One hollow shaft serves all three direct-drive motors of a camera stabiliser. Positions run from the motor's mounting face toward its rear.

- Front bearing 30 × 42 × 7, from -2.5. Rear bearing 17 × 26 × 5, from 29. A spring pushes the rear one backward with 110 N, and the shaft must hold it.
- Rotor: bore 26, from 8 to 26. Ring magnet: bore 10, from 36 to 40.
- The driven link bolts on at -7.5, with a 16 mm pilot bore and four M3 screws at ±10.3, ±6.2. A fixed ring of 35 mm bore surrounds the shaft's front.
- In one motor a 12.5 mm slip ring lies inside, from 2 to 22. In another two flat leads, 3.7 × 1, pass right through.

Peak torque is 1.2 N m. The worst bending is 8 N m at the front bearing. 9,000 a year.

All the seats share one axis, so the shaft is turned. 7075-T6 keeps it light and gives the M3 threads strength.

The head is 31.8 mm across. It shoulders the front bearing and clears the fixed ring by 1.6 mm. The front journal is 29.98 for bonding and the rear one 17.005 for a light press. A circlip groove behind the rear bearing takes the spring's 110 N.

The bore is 12.6 mm for the slip ring up to 22, then 7.5 mm for the leads.

Under the rotor the shaft is waisted to 18 mm, so the rotor sits on a short land at each end. The bending has fallen to about 5.4 N m there. On 435 mm³ that is 12 MPa. The glue on the lands carries 1.2 / 0.013 = 92 N, which is about 0.2 MPa.

Six blind 5 mm holes lighten the head between the threads.

CAD program (build123d, mm):

```python
"""Motor shaft."""

import math
from build123d import *

BOND = 0.1  # glue line, on the diameter
TIGHT, SLIP = 0.005, 0.02  # a bearing ring that is pressed, and one that is bonded, on the diameter
PITCH = {2: 0.4, 2.5: 0.45, 3: 0.5, 4: 0.7, 5: 0.8, 8: 1}
PILOT_H = 1.5
STACK_L = 14
STACK_Z = 10
ROTOR_BORE = 26
ROTOR_OVER = 2
FRONT_BEARING, FRONT_Z = (30, 42, 7), -2.5  # 6806: 2900 N static against 340 N in roll; it locates the shaft, and stands out as the motor's pilot
REAR_BEARING, REAR_BEARING_Z = (17, 26, 5), 29  # 6803: its outer ring slides, on a wave washer
SHAFT_FACE, SHAFT_HEAD_D, SHAFT_PILOT_D, SHAFT_BORE, SHAFT_WAY = -7.5, 31.8, 16, 12.6, 7.5
SHAFT_SCREWS = [(a * 10.3, b * 6.2) for a in (1, -1) for b in (1, -1)]
SHAFT_HOLES, SHAFT_HOLE = (0, 73, 107, 180, 253, 287), (11.2, 5, 11)  # they lighten the head: radius, across, deep
SHAFT_WAIST = (18, 11, 23)  # under the rotor: across, from, to
MAGNET = (10, 16, 4)
MAGNET_Z = 36
CLIP_Z, CLIP_GROOVE = REAR_BEARING_Z + REAR_BEARING[2], (16.2, 1.1)  # DIN 471
SLIP_RING_TOP = 22
STAND = (Align.CENTER, Align.CENTER, Align.MIN)
Z = Vector(0, 0, 1)


def polar(r, angle, z=0):
    return Vector(r * math.cos(math.radians(angle)), r * math.sin(math.radians(angle)), z)


def section(*corners):
    """A turned piece's half section from (diameter, z) corners; a third figure chamfers that corner."""
    points = []
    for k, (d, z, *edge) in enumerate(corners):
        for other in (corners[k - 1], corners[(k + 1) % len(corners)]) if edge else ():
            way = Vector((other[0] - d) / 2, other[1] - z).normalized() * edge[0]
            points.append((round(d + 2 * way.X, 3), round(z + way.Y, 3)))
        points += [] if edge else [(d, z)]
    return points


def turned(points):
    with BuildSketch(Plane.XZ) as half:
        Polygon(*[(d / 2, z) for d, z in points], align=None)
    revolve(half.sketch, axis=Axis.Z)


def boss(points, way, d, height, taper=0, mode=Mode.ADD):
    with Locations(*[Plane(Vector(p), z_dir=way) for p in points]):
        if taper:
            Cone(d / 2, d / 2 - height * math.tan(math.radians(taper)), height, align=STAND, mode=mode)
        else:
            Cylinder(d / 2, height, align=STAND, mode=mode)


def drilled(points, way, d, depth, taper=0):
    """Holes from points on a face, along way."""
    boss(points, way, d, depth, taper, Mode.SUBTRACT)


def bored(points, way, profile):
    with BuildPart() as tool:
        turned(profile)
    with Locations(*[Plane(Vector(p), z_dir=way) for p in points]):
        add(tool.part, mode=Mode.SUBTRACT)


def tapped(points, way, d, depth):
    """Blind threads: the tap drill goes two pitches deeper."""
    core, end = round(d - PITCH[d], 2), depth + 2 * PITCH[d]
    bored(points, way, [(0, -0.5), (d, -0.5), (d, depth), (core, depth), (core, end), (0, end + 0.3 * core)])


FRONT_SEAT = FRONT_Z + FRONT_BEARING[2]
FRONT_JOURNAL = FRONT_BEARING[0] - SLIP
REAR_JOURNAL = REAR_BEARING[0] + TIGHT
ROTOR_Z, ROTOR_TOP = STACK_Z - ROTOR_OVER, STACK_Z + STACK_L + ROTOR_OVER
SHAFT_PILOT, ROTOR_SEAT = SHAFT_PILOT_D - 0.04, ROTOR_BORE - 0.03
SHAFT = section((SHAFT_BORE, SHAFT_FACE - PILOT_H, 0.3), (SHAFT_PILOT, SHAFT_FACE - PILOT_H, 0.3), (SHAFT_PILOT, SHAFT_FACE), (SHAFT_HEAD_D, SHAFT_FACE, 0.4), (SHAFT_HEAD_D, FRONT_Z), (FRONT_JOURNAL, FRONT_Z),
                (FRONT_JOURNAL, FRONT_SEAT + 0.3), (ROTOR_BORE + 1.6, FRONT_SEAT + 2), (ROTOR_BORE + 1.6, ROTOR_Z), (ROTOR_SEAT, ROTOR_Z),
                (ROTOR_SEAT, SHAFT_WAIST[1]), SHAFT_WAIST[:2], SHAFT_WAIST[::2], (ROTOR_SEAT, SHAFT_WAIST[2]), (ROTOR_SEAT, ROTOR_TOP, 0.5), (19.6, ROTOR_TOP),
                (19.6, REAR_BEARING_Z), (REAR_JOURNAL, REAR_BEARING_Z), (REAR_JOURNAL, CLIP_Z), (CLIP_GROOVE[0], CLIP_Z), (CLIP_GROOVE[0], CLIP_Z + CLIP_GROOVE[1]),
                (REAR_JOURNAL, CLIP_Z + CLIP_GROOVE[1]), (REAR_JOURNAL, MAGNET_Z, 0.3), (MAGNET[0] - BOND, MAGNET_Z), (MAGNET[0] - BOND, MAGNET_Z + MAGNET[2], 0.3),
                (SHAFT_WAY, MAGNET_Z + MAGNET[2], 0.3), (SHAFT_WAY, SLIP_RING_TOP), (SHAFT_BORE, SLIP_RING_TOP))

with BuildPart() as piece:
    turned(SHAFT)
    tapped([(x, y, SHAFT_FACE) for x, y in SHAFT_SCREWS], Z, 3, 7)
    drilled([polar(SHAFT_HOLE[0], a, SHAFT_FACE) for a in SHAFT_HOLES], Z, *SHAFT_HOLE[1:])

result = piece.part
```
